This plate forms the left side of a belt conveyor's tail, 300 a year, and lets the tail pulley move 63.5 mm either way to tension the belt. Measured back and up from the joint with the bed, at the side channel's mid-height, the pulley's 28.6 mm shaft stands at (187, -17) and must drop in from above; a block 24 mm long and 64 mm high travels 66 mm ahead of it and ends the travel, holding a slide outside the plate and a cheek inside it 4.76 mm apart. Joint bolts at heights 24, -24 and -129 and a 5/8 in screw at height 0, pushing 700 N toward the bed, lie 22.2 mm outside the frame's inner face, as do the support's bolts at (127, -160) and (279, -160), which push up with 1,220 N; the slide's guide is bolted at (22, -88) and (280, -88).

One web has to let the pulley in, let it travel and stop it. A notch 57 mm wide, open at the top, admits the shaft. A window 151 × 65 mm guides the travelling block: 151 less 24 leaves exactly the 127 mm of travel. A 32 mm slot continues outward for the shaft alone.

These openings leave 110 mm of web below them. At the window's front end the support's push makes 1,220 × 158 = 193 N m, or 31 MPa on that strip even without its flange.

The plate is S235 sheet, laser-cut with all its openings and folded four times, so no tooling is bought. At 3.04 mm thick it leaves 1.7 mm of play between slide and cheek. The flanges turn outward, 41 mm wide, and take the joint and support bolts while the inside stays flat for the cheek. The front flange also has a 17.5 mm hole that clears the screw, whose nut is welded to the flange's rear face; the flange lies against the bed's end, which backs it against the 700 N.

The part in CadQuery (millimetres):

```python
"""Left take-up plate. A tray with four flanges. The pulley drops in through the notch; the packer runs in the window, whose ends limit the take-up."""

import math
import cadquery as cq

INCH = 25.4
GAUGE = 3.04  # 11 gauge
BEND = 2 * GAUGE  # outside radius
RELIEF = 1.5  # a bend stops this far short of a corner
HOLE_M10 = 11
BED_L = 120 * INCH
CHANNEL_H = 108
TOP_V = CHANNEL_H / 2
FLANGE_W = 1.625 * INCH
BOLT_OUT = 0.875 * INCH  # the line of the holes in all flanges
AXLE_V = 35
COUPLING_EYE = 22
COUPLING_BOLT_V = 24
CARRIER_D = 48.3
BELT_V = AXLE_V + CARRIER_D / 2  # underside of the top run
PULLEY_D = 6 * INCH
PULLEY_V = BELT_V - PULLEY_D / 2
TAIL_Y = 3235
END_L = 12 * INCH
SOLE_V = -160  # underside of the end plates
LOW_HOLE_V = -129
TAKE_UP_IN, TAKE_UP_OUT = 2.5 * INCH, 2.5 * INCH
TAIL_NOTCH, TAIL_SLOT = 2.25 * INCH, 32
TAIL_WEB_HOLE = (252, -117)
SLIDE_DOWN = 55
SCREW_HOLE = 17.5
GUIDE_BOLTS = (3070, 3328)
SPACER_H = 32
GUIDE_V = PULLEY_V - SLIDE_DOWN - SPACER_H / 2
PACKER_AT, PACKER_W, PACKER_H, PACKER_PLAY = -66, 24, 64, 0.5
SUPPORT_Y = (-8 * INCH, 66 * INCH, BED_L + 8 * INCH)
SUPPORT_BOLTS = 6 * INCH


def flange(start, end, height, t=GAUGE, past=(0, 0)):
    """A bend and its leg. The web lies on z = 0 to the left of the edge from start to end; the leg rises to height, and it runs past the bend's two ends."""
    start, end = cq.Vector(*start, 0), cq.Vector(*end, 0)
    along, length = (end - start).normalized(), (end - start).Length
    section = cq.Plane(origin=end, xDir=along.cross(cq.Vector(0, 0, 1)), normal=along * -1)
    s = math.sqrt(0.5)
    bend = (
        cq.Workplane(section)
        .moveTo(0, 0)
        .threePointArc((2 * t * s, 2 * t * (1 - s)), (2 * t, 2 * t))
        .lineTo(t, 2 * t)
        .threePointArc((t * s, 2 * t - t * s), (0, t))
        .close()
        .extrude(length)
    )
    leg = (
        cq.Workplane(section)
        .workplane(offset=-past[1])
        .moveTo(1.5 * t, height / 2 + t)
        .rect(t, height - 2 * t)
        .extrude(length + sum(past))
    )
    return bend.union(leg)


def panel(x0, x1, y0, y1):
    """A sheet between these edges."""
    return cq.Workplane("XY").moveTo((x0 + x1) / 2, (y0 + y1) / 2).rect(x1 - x0, y1 - y0).extrude(GAUGE)


def flange_holes(along, v):
    """Bolt holes in a frame flange whose outer face lies at height v."""
    return (
        cq.Workplane("XZ", origin=(0, v, 0))
        .pushPoints([(y, BOLT_OUT) for y in along])
        .circle(HOLE_M10 / 2)
        .extrude(BEND, both=True)
    )


def end_holes(y, heights, d=HOLE_M10):
    """Holes in an end flange whose outer face lies at y."""
    return (
        cq.Workplane("YZ", origin=(y, 0, 0))
        .pushPoints([(v, BOLT_OUT) for v in heights])
        .circle(d / 2)
        .extrude(BEND, both=True)
    )


def either_side(middle, apart):
    return (middle - apart / 2, middle + apart / 2)


near, far, top, sole = BEND, END_L - BEND, TOP_V - BEND, SOLE_V + BEND
axis, past = TAIL_Y - BED_L, (GAUGE + 1, GAUGE + 1)
notch, packer = either_side(axis, TAIL_NOTCH), either_side(axis + PACKER_AT, PACKER_W)

plate = (
    panel(near, far, sole, top)
    .edges("|Z")
    .chamfer(RELIEF)
    .cut(panel(*notch, PULLEY_V, TOP_V))
    .cut(panel(packer[0] - TAKE_UP_IN, packer[1] + TAKE_UP_OUT, *either_side(PULLEY_V, PACKER_H + 2 * PACKER_PLAY)))
    .pushPoints([(axis + TAKE_UP_OUT / 2, PULLEY_V)])
    .slot2D(TAKE_UP_OUT + TAIL_SLOT, TAIL_SLOT)
    .cutBlind(GAUGE)
    .pushPoints([(y - BED_L, GUIDE_V) for y in GUIDE_BOLTS] + [TAIL_WEB_HOLE])
    .circle(HOLE_M10 / 2)
    .cutBlind(GAUGE)
)
plate = (
    plate
    .union(flange((near + RELIEF, sole), (far - RELIEF, sole), FLANGE_W, past=(BEND + RELIEF, BEND + RELIEF)))
    .union(flange((far - RELIEF, top), (notch[1], top), FLANGE_W, past=(BEND + RELIEF, 0)))
    .union(flange((notch[0], top), (near + RELIEF, top), FLANGE_W, past=(0, BEND + RELIEF)))
    .union(flange((far, sole + RELIEF), (far, top - RELIEF), FLANGE_W, past=past))
    .union(flange((near, top - RELIEF), (near, sole + RELIEF), FLANGE_W, past=past))
    .cut(flange_holes(either_side(SUPPORT_Y[2] - BED_L, SUPPORT_BOLTS), SOLE_V))
)
for x, eye in ((0, SCREW_HOLE), (END_L, COUPLING_EYE)):
    plate = plate.cut(end_holes(x, (COUPLING_BOLT_V, -COUPLING_BOLT_V, LOW_HOLE_V)))
    plate = plate.cut(end_holes(x, (0,), eye))

result = plate
```
